Two ring magnets, one above and one below a spinning steel disc, hold a pump's rotor at its height. You have the part that guides the field; both places use the same one, 800 a year.

The disc is 68 mm across and runs 0.4 mm from your face. A hub or nut 24 mm across passes through your middle. The rotor weighs 49 N, and we want at least twice that in pull from 600 ampere-turns. The winding needs about 100 mm² of section, and its two leads must leave on the side away from the disc. A spacer ring, 70 mm bore and 86 mm outside, sits on your face round the disc. The stack hangs from a housing with four M4 holes on radius 39, from 45°. The housing covers the upper magnet's back but for a gate at 0°, where the leads leave; the plate under the lower magnet has a 5 mm hole for them, also at 0°, on radius 24.5. Surroundings are dry nitrogen at up to 80 °C.

The field is nearly steady, so solid S235 serves and laminations are not needed. The ring is turned from 90 mm round bar to 86 mm outside, 28 mm bore, 13 mm high, and nickel plated against rust.

A groove from radius 19 to 30, 9.5 mm deep, takes the winding and leaves two ring poles facing the disc. The inner one has 518 mm²; the disc covers 804 mm² of the outer. With 600 ampere-turns over two 0.4 mm gaps they pull about 440 N before iron and leakage losses, well above 98 N.

The floor behind the groove is 3.5 mm thick. At radius 19 the flux has 418 mm² of steel and reaches 1.4 T, leakage apart. The bore stays 2 mm off the hub, five times the working gap, so the flux prefers the disc, but over 13 mm of height the hub still draws some 30% of it. That brings the floor to about 1.7 T at 600 ampere-turns, where S235 begins to saturate; 98 N needs only about half of them. A 5 mm hole in the floor lets the leads out, and four 4.5 mm holes take the screws.

The part in build123d (millimetres):

```python
"""Axial yoke."""

from types import SimpleNamespace as Sizes
from build123d import *

YOKE_SCREWS = Sizes(m=4, r=39, n=4, start=45)
CLEAR = {3: 3.7, 4: 4.5, 5: 5.5, 6: 6.6, 8: 9, 10: 11}
YOKE_R = 43
YOKE_BORE_R = 14
YOKE_H = 13
AXIAL_IN = 19
AXIAL_OUT = 30
AXIAL_H = 9.5
LEAD_HOLE = 5
LEAD_R = (AXIAL_IN + AXIAL_OUT) / 2


def ring(bore, r, h, edge=0):
    return [(bore, 0, edge), (r, 0, edge), (r, h, edge), (bore, h, edge)]


YOKE = ring(YOKE_BORE_R, YOKE_R, YOKE_H, 0.3)


def corners(profile):
    """A half section's points, with its chamfers cut."""
    points = []
    for before, (r, z, *edge), after in zip(profile[-1:] + profile, profile, profile[1:] + profile[:1]):
        here = Vector(r, z)
        points += [here + (Vector(p[:2]) - here).normalized() * edge[0] for p in (before, after)] if any(edge) else [here]
    return [(p.X, p.Y) for p in points]


def section(profile, *grooves):
    with BuildSketch(Plane.XZ) as half:
        Polygon(*corners(profile), align=None)
        for groove in grooves:
            with Locations((groove.r, groove.z0)):
                Rectangle(5, groove.z1 - groove.z0, align=Align.MIN, mode=Mode.SUBTRACT)
    return half.sketch


def circle(screws, z=0):
    return [Rot(0, 0, screws.start + k * 360 / screws.n) * Pos(screws.r, 0, z) for k in range(screws.n)]


def clear_holes(screws):
    with Locations(*circle(screws)):
        Hole(CLEAR[screws.m] / 2)


def make_bolted(profile, screws):
    with BuildPart() as part:
        revolve(section(profile))
        clear_holes(screws)
    return part.part


with BuildPart() as part:
    add(make_bolted(YOKE, YOKE_SCREWS))
    revolve(section(ring(AXIAL_IN, AXIAL_OUT, AXIAL_H)), mode=Mode.SUBTRACT)
    with Locations((LEAD_R, 0)):
        Hole(LEAD_HOLE / 2)

result = part.part
```
